Job: the upper covering of a survey drone's tailplane, which turns as a whole to steer in pitch. Datum: the nose at the centre line; x sideways, y aft, in mm.

The section is symmetric and 8% thick. The chord is 138 at the centre. At x ±214 it is 93, with the nose 18 further aft. Rounded tips end at x ±255. The lower covering meets this part on the chord plane; between them are foam cores, a thin upright spar at y 55 and a nylon centre block.

The tailplane slides forward onto a rocker 26 wide, which reaches back to y 48.6 and stands through the upper surface. Above the surface it carries a top plate from x -14 to 22 and y 30.8 to 48.6, with its underside 5.8 above the chord plane; the tailplane slides in under it. A knob at y 67 clamps it from above onto the block's boss, 10 in diameter, which also comes through.

The whole tailplane lifts about 11 N at most. It is taken off after each day's flying and rides loose in a van, in heat and frost. Volume is 300 a year.

Eleven newtons over this area is about 200 Pa, and foam and the centre block back the front two thirds of the chord, out to x ±213, except beside the notch, where the block starts only at y 23. Ahead of it the skin overhangs the foam by 19 mm, and 200 Pa bends it there to about 1 MPa. Elsewhere the skin spans 47 mm at most, and 200 Pa bends a 0.45 mm strip of that span to only 1.6 MPa. So the thinnest sheet that forms and handles well will do: 0.45 mm ABS. Low weight matters this far behind the wing, because it shifts the balance.

It is vacuum-formed in a female tool and painted white. The section is symmetric, so the same tool can also form the lower covering, and only the routing differs. The edge is trimmed 0.08 mm above the chord plane to leave a glue line.

The notch for the rocker is open at the nose, because the tailplane slides on from behind. It is 27.2 mm wide and ends at y 49.6, which leaves 0.6 mm at each side and 1 mm behind. Beside the notch the skin rises to 5.42 mm, so it passes under the rocker's top plate with 0.38 mm to spare. The boss gets an 11 mm hole, so the knob presses on the block and never on the skin.

Routed corners have a 1.6 mm radius, and the inner edges are scraped clean so that no burr holds the skin off the block.

The model, in CadQuery:

```python
"""Tailplane upper skin. Here y runs forward and the nose at the centre line lies at y = -696, so a place that the brief puts at y aft of the nose is at -696 - y; z = 0 is the chord plane."""

import math
import cadquery as cq

WING_WALL = 0.45
SEAM = 0.16
ROUTED_R, BURR_W, BURR_DEEP = 1.6, 0.6, 0.25  # corners of routed openings; their inner edge is scraped
EDGE_HALF = 0.45
TAILPLANE = [(0, -696, -834, 1), (214, -714, -807, 1), (235, -720, -804.5, 0.98), (247, -730, -803, 0.9), (253, -746, -802, 0.7), (255, -766, -802, 0.45)]
TAIL_THICK = 0.08
KNOB_Y = -763
NOTCH_Y = -745
ROCKER_W = 26
FAR = 1500


def thickness(s):
    """NACA four-digit half thickness at the share s of the chord; 1 at its thickest."""
    return 10 * (0.2969 * math.sqrt(s) - 0.126 * s - 0.3516 * s**2 + 0.2843 * s**3 - 0.1036 * s**4)


def foil(station, inset=0):
    """The upper surface of an aerofoil across x, inset from the outside and closed well past the chord plane."""
    x, front, back, full = station
    chord, nose = front - back, front - 1.1 * inset
    shares = [1 - math.cos(k * math.pi / 24) for k in range(13)]

    def spot(s, face):
        y = nose - s * (nose - back - inset)
        half = (TAIL_THICK * full * chord / 2 - inset) * thickness(s) + (EDGE_HALF - inset) * s**3
        return y, face * half

    points = [spot(s, -1) for s in shares[3:0:-1]] + [spot(s, 1) for s in shares]
    return (
        cq.Workplane("YZ", origin=(x, 0, 0))
        .spline(points, parameters=list(range(len(points))))
        .lineTo(points[-1][0], -15)
        .lineTo(points[0][0], -15)
        .close()
        .val()
    )


def tailplane_half(inset=0):
    """The upper surface of the tailplane and what lies under it."""
    rows = []
    for k, (x, front, back, full) in enumerate(TAILPLANE):
        x -= 0.8 * inset if k == len(TAILPLANE) - 1 else 0.4 * inset * (k > 1)
        rows.append((x, front, back, max(full, 3.5 * inset / (TAIL_THICK * (front - back)))))
    stations = [(-x, *rest) for x, *rest in rows[:0:-1]] + rows
    return cq.Workplane(obj=cq.Solid.makeLoft([foil(s, inset) for s in stations], True))


def tailplane_openings(by=0):
    """The openings of the upper skin, made wider all round."""
    notch, front, back = ROCKER_W / 2 + 0.6, TAILPLANE[0][1] + 6, NOTCH_Y - 0.6
    # notch for the rocker
    rocker = (
        cq.Workplane(origin=(0, (front + back) / 2, 0))
        .rect(2 * (notch + by), front - back + 2 * by)
        .extrude(60, both=True)
        .edges("|Z")
        .fillet(ROUTED_R + by)
    )
    # hole for the knob's boss
    boss = cq.Workplane(origin=(0, KNOB_Y, 0)).circle(11 / 2 + by).extrude(60, both=True)
    return rocker, boss


keep = cq.Workplane(origin=(0, 0, SEAM / 2)).box(2 * FAR, 2 * FAR, FAR, centered=(True, True, False))

formed = tailplane_half().intersect(keep).cut(tailplane_half(WING_WALL))
for opening in tailplane_openings():
    formed = formed.cut(opening)

scraped = tailplane_half(WING_WALL - BURR_DEEP).intersect(keep)
for opening in tailplane_openings(BURR_W):
    formed = formed.cut(scraped.intersect(opening))

result = formed
```
